Service access to the drain valve under a rinsing tank is through an opening 455 mm wide and 339 mm high in a 10 mm front panel, closed by a pair of leaves. This left-hand leaf locks both, because a strip on the right one reaches behind it; in mm from the opening's lower left corner, its hinge pins stand 1 inside the jamb at heights 73 and 266, each hinge with two M4 screws 13.5 from the pin and 28 apart, and the right leaf's edge lies 1 past the middle. It takes a bow handle with M5 threads 92 apart and two quarter-turn latches with a 61 face, a 44 barrel 17 deep, a 6 thick nut and a 46 long tongue that must catch behind the panel above and below; 20 a year, opened by hand, among splashes and dilute chemicals.

The latches set most of this leaf. Their barrels are 17 mm deep and the nut takes 6 mm, so the sheet can be 11 mm at most. 10 mm polypropylene fits, resists the chemicals, and gives the M4 hinge screws 10 mm of thread.

Each latch sits in a 44.4 mm hole, 31 mm from the upper or lower edge. The 61 mm face then just stays on the leaf, with 0.5 mm to spare. The opening's edge is 2 mm further out, so the 46 mm tongue reaches 46 - 33 = 13 mm behind the front panel. With one latch at the top and one at the bottom, neither corner can be pulled open.

The leaf measures 224.5 x 335 mm and clears the opening by 2 mm. Two 5.5 mm holes for the handle lie between the latches, 32 mm from the free edge, where the pull has a long lever about the hinges. All of it is routed from sheet in one setting, and the hinge holes are then tapped.

The model, in FreeCAD:

```python
"""Low left door."""

import FreeCAD as App
import Part
from FreeCAD import Vector

WALL = 10  # polypropylene sheet
CORNER = 4  # radius of the leaf's outside corners
GAP = 2  # round doors and loose panels
OPENINGS = {"Tall": (-550, 30, 96, 620), "Low": (95, 550, 96, 435)}
HINGE_HOLES = (27, 28)
HINGE_IN = 73
HANDLE_HOLES = 92
HANDLE_AT = {"Tall": (39, 357), "Low": (33, 265)}  # from the meeting line; height
LATCH_BARREL = 44
LATCH_OFF = 51
LATCH_IN = 33
CLEAR = {3: 3.4, 4: 4.5, 5: 5.5, 6: 6.6, 8: 9, 10: 11}  # clearance holes


def middle(span):
    return (span[0] + span[1]) / 2, (span[2] + span[3]) / 2


def extent(span):
    return span[1] - span[0], span[3] - span[2]


def grown(span, by):
    return span[0] - by, span[1] + by, span[2] - by, span[3] + by


def own(span):
    """The shift by which a panel, drawn in the cabinet's coordinates, lies about its own middle."""
    u, v = middle(span)
    return Vector(-u, -v, 0)


def corners(centre, pitch):
    """The places of a pattern of four, or of two where one pitch is nought."""
    return sorted({(centre[0] + a * pitch[0] / 2, centre[1] + b * pitch[1] / 2) for a in (-1, 1) for b in (-1, 1)})


def area(span, radius):
    box = Part.makeBox(*extent(span), WALL, Vector(span[0], span[2], 0))
    upright = [e for e in box.Edges if e.BoundBox.ZLength > WALL / 2]
    return box.makeFillet(radius, upright)


def holes(places, d):
    return [Part.makeCylinder(d / 2, WALL, Vector(x, y, 0)) for x, y in places]


def leaf_span(pair, side):
    x0, x1, z0, z1 = grown(OPENINGS[pair], -GAP)
    split = (x0 + x1) / 2
    return (x0, split - GAP / 2, z0, z1) if side < 0 else (split + GAP / 2, x1, z0, z1)


def hinge_places(pair, side):
    span = OPENINGS[pair]
    return [(span[side > 0] - side * GAP / 2, z) for z in (span[2] + HINGE_IN, span[3] - HINGE_IN)]


def hinge_holes(pair, side, on_door):
    return [(x + (-side if on_door else side) * HINGE_HOLES[0] / 2, z + k * HINGE_HOLES[1] / 2) for x, z in hinge_places(pair, side) for k in (-1, 1)]


def handle_place(pair, side):
    return middle(OPENINGS[pair])[0] + side * HANDLE_AT[pair][0], HANDLE_AT[pair][1]


def latch_places(pair):
    span = OPENINGS[pair]
    return [(middle(span)[0] - LATCH_OFF, z) for z in (span[2] + LATCH_IN, span[3] - LATCH_IN)]


pair = "Low"
side = -1

span = leaf_span(pair, side)
cutters = holes(hinge_holes(pair, side, True), 4)
cutters += holes(corners(handle_place(pair, side), (0, HANDLE_HOLES)), CLEAR[5])
if side < 0:
    cutters += holes(latch_places(pair), LATCH_BARREL + 0.4)
leaf = area(span, CORNER).cut(cutters)

result = leaf.translated(own(span))
Part.show(result)
```
